- Job: guides three jaws, 120 degrees apart, in a 50 mm self-centring chuck, and joins them to a spindle.
- Datum: z = 0 at the face that meets the spindle's 30 mm collar.
- Spindle nose: 15 mm register to z 3.5, M14 x 1 thread from z 5 to 13.5. Tightened with 20 N m.
- Scroll ring: 28 mm bore, turns on this part between z 5 and 16, and must be held from behind. The headstock begins at z = -4.5.
- Jaws: 8.96 wide, soles at z 16.2, teeth 2.3 below that. Both flanks have a groove 7 high, from 2.3 above the sole, leaving a 4.5 mm web.
- Each jaw may push with 1.1 kN, up to 26.4 mm above its sole.
- A hand bar with a 4.9 x 9 mm tip holds this part against 12 N m.
- Each jaw has its own slot, and users must see which.
- Chips and oil; 1,000 a year.

A jaw gripping at its tip tries to tip out of the body, so the slots need strong guides. Each slot is 9 mm wide with a rib on both sides, 6.96 high, that fills the jaw's groove with 0.04 mm of play. The ribs stand 5.7 apart, clear of the 4.5 mm web, so only their upper and lower faces carry the tipping load.

The body is turned from heat-treated 42CrMo4. That gives strong ribs without a later quench to distort the slots. All three slots are milled in one set-up, which keeps their spacing, and the face and outside are ground.

A 27.96 mm hub carries the scroll ring, with a circlip groove at z 3.4 to 5 behind it. The 50 mm head starts at z 16.05, which leaves the ring 0.15 mm of end play, 0.1 mm of it from the circlip's play in its groove. The slot floor at z 13.6 clears the jaw teeth by 0.3 mm.

Three 5 mm holes between the slots take the bar. One, two or three dots beside the slots name the jaws.

CAD program (FreeCAD, mm):

```python
"""Chuck body. Jaw 1 lies on +x."""

import math
import FreeCAD as App
import Part
from FreeCAD import Vector

POINT, JIG_POINT = 140, 118  # drill points: carbide in the machines, high-speed steel in a jig
LEAD_IN, DEBURR = 0.5, 0.3  # chamfers of seats, and of small holes and turned edges
REGISTER_D = 15
REGISTER_DEPTH = 4
NOSE_D = 14
SLOT_ANGLES = (0, 120, 240)
CHUCK_D, CHUCK_L, CHUCK_EDGE = 50, 27.5, 0.5
HUB_D, HUB_FIT = 28, 0.04
RECESS_D, RECESS_DEPTH = 20, 10.5  # in the face, around the jaws' noses
CIRCLIP_GROOVE_D = 26.6
CIRCLIP_GROOVE_W = 1.6
SCROLL_Z, SCROLL_PLAY = 5, 0.05
RING_T = 8.5
SPIRAL_H = 2.5
HEAD_Z = SCROLL_Z + RING_T + SPIRAL_H + SCROLL_PLAY
BAR_HOLE_D = 5
BAR_HOLE_L = 8
BAR_SINK_D = 5.8
BODY_HOLE_ANGLES = range(60, 360, 120)
BODY_HOLE_Z = 21.8
JAW_W = 9
JAW_FIT = 0.04
SOLE_PLAY = 0.15  # over the spiral
JAW_Z = HEAD_Z + SOLE_PLAY  # the jaws' soles
GUIDE_Z, GUIDE_H, WEB_W = 2.3, 7, 4.5
WEB_PLAY = 1.2
MARK_R, MARK_DEPTH, MARK_PITCH = 1, 0.4, 3  # one to three dots pair each jaw with its slot; reversed, jaws 1 and 3 change places
MARK_X, MARK_YS = 21, (7.5, -7.5, 7.5)  # the outermost dot, along and beside slots 1, 2, 3
TOOTH_H = 2.3
TOOTH_PLAY = 0.3
SLOT_FLOOR_Z = JAW_Z - TOOTH_H - TOOTH_PLAY


def radial(angle, r, z):
    """A place on a round piece whose z points outward."""
    turn = App.Placement(Vector(0, 0, 0), App.Rotation(Vector(0, 0, 1), angle))
    return turn * App.Placement(Vector(r, 0, z), App.Rotation(Vector(0, 1, 0), 90))


def polar(r, angle):
    return r * math.cos(math.radians(angle)), r * math.sin(math.radians(angle))


def rotated(point, angle):
    (x, y), (cos, sin) = point, polar(1, angle)
    return x * cos - y * sin, x * sin + y * cos


def turned(profile):
    """A solid of revolution about z from (radius, z) corners."""
    points = [Vector(r, 0, z) for r, z in profile]
    face = Part.Face(Part.makePolygon(points + points[:1]))
    return face.revolve(Vector(0, 0, 0), Vector(0, 0, 1), 360)


def point_length(d, point=POINT):
    return d / 2 / math.tan(math.radians(point / 2))


def drilled(d, depth, sink, point=POINT):
    """A blind hole down from z = 0, with its chamfer, which runs on above, and the drill's point."""
    above = 1
    return turned([(0, above), (sink / 2 + above, above), (d / 2, (d - sink) / 2), (d / 2, -depth), (0, -depth - point_length(d, point))])


def jaw_slot():
    """A jaw's slot in the body, along +x: wide at the face and at the floor, with a rib on each side."""
    slot = Part.makeBox(CHUCK_D, JAW_W, CHUCK_L, Vector(0, -JAW_W / 2, SLOT_FLOOR_Z))
    for side in (-1, 1):
        y = side * (WEB_W + WEB_PLAY + JAW_W) / 2
        rib = Part.makeBox(CHUCK_D, JAW_W, GUIDE_H - JAW_FIT, Vector(0, y - JAW_W / 2, JAW_Z + GUIDE_Z + JAW_FIT / 2))
        slot = slot.cut(rib)
    return slot


def slot_marks():
    """The dots on the chuck's face: as many beside each slot as its jaw's number."""
    return [rotated((MARK_X - k * MARK_PITCH, y), angle) for number, (angle, y) in enumerate(zip(SLOT_ANGLES, MARK_YS), 1) for k in range(number)]


hub, head, register = (HUB_D - HUB_FIT) / 2, CHUCK_D / 2, REGISTER_D / 2
groove, floor = SCROLL_Z - CIRCLIP_GROOVE_W, CHUCK_L - RECESS_DEPTH
body = turned([
    (register + LEAD_IN, 0), (hub - LEAD_IN, 0), (hub, LEAD_IN),
    (hub, groove), (CIRCLIP_GROOVE_D / 2, groove), (CIRCLIP_GROOVE_D / 2, SCROLL_Z), (hub, SCROLL_Z),
    (hub, HEAD_Z), (head - DEBURR, HEAD_Z), (head, HEAD_Z + DEBURR), (head, CHUCK_L - CHUCK_EDGE), (head - CHUCK_EDGE, CHUCK_L),
    (RECESS_D / 2 + DEBURR, CHUCK_L), (RECESS_D / 2, CHUCK_L - DEBURR), (RECESS_D / 2, floor),
    (NOSE_D / 2, floor), (NOSE_D / 2, REGISTER_DEPTH),  # M14 x 1 behind its register
    (register, REGISTER_DEPTH), (register, LEAD_IN),
])
for angle in SLOT_ANGLES:
    body = body.cut(jaw_slot().rotated(Vector(0, 0, 0), Vector(0, 0, 1), angle))
for angle in BODY_HOLE_ANGLES:
    hole = drilled(BAR_HOLE_D, BAR_HOLE_L, BAR_SINK_D, JIG_POINT)
    body = body.cut(hole.transformed(radial(angle, head, BODY_HOLE_Z).toMatrix()))
for x, y in slot_marks():
    body = body.cut(Part.makeSphere(MARK_R, Vector(x, y, CHUCK_L + MARK_R - MARK_DEPTH), Vector(1, 0, 0)))

result = body.removeSplitter()
Part.show(result)
```
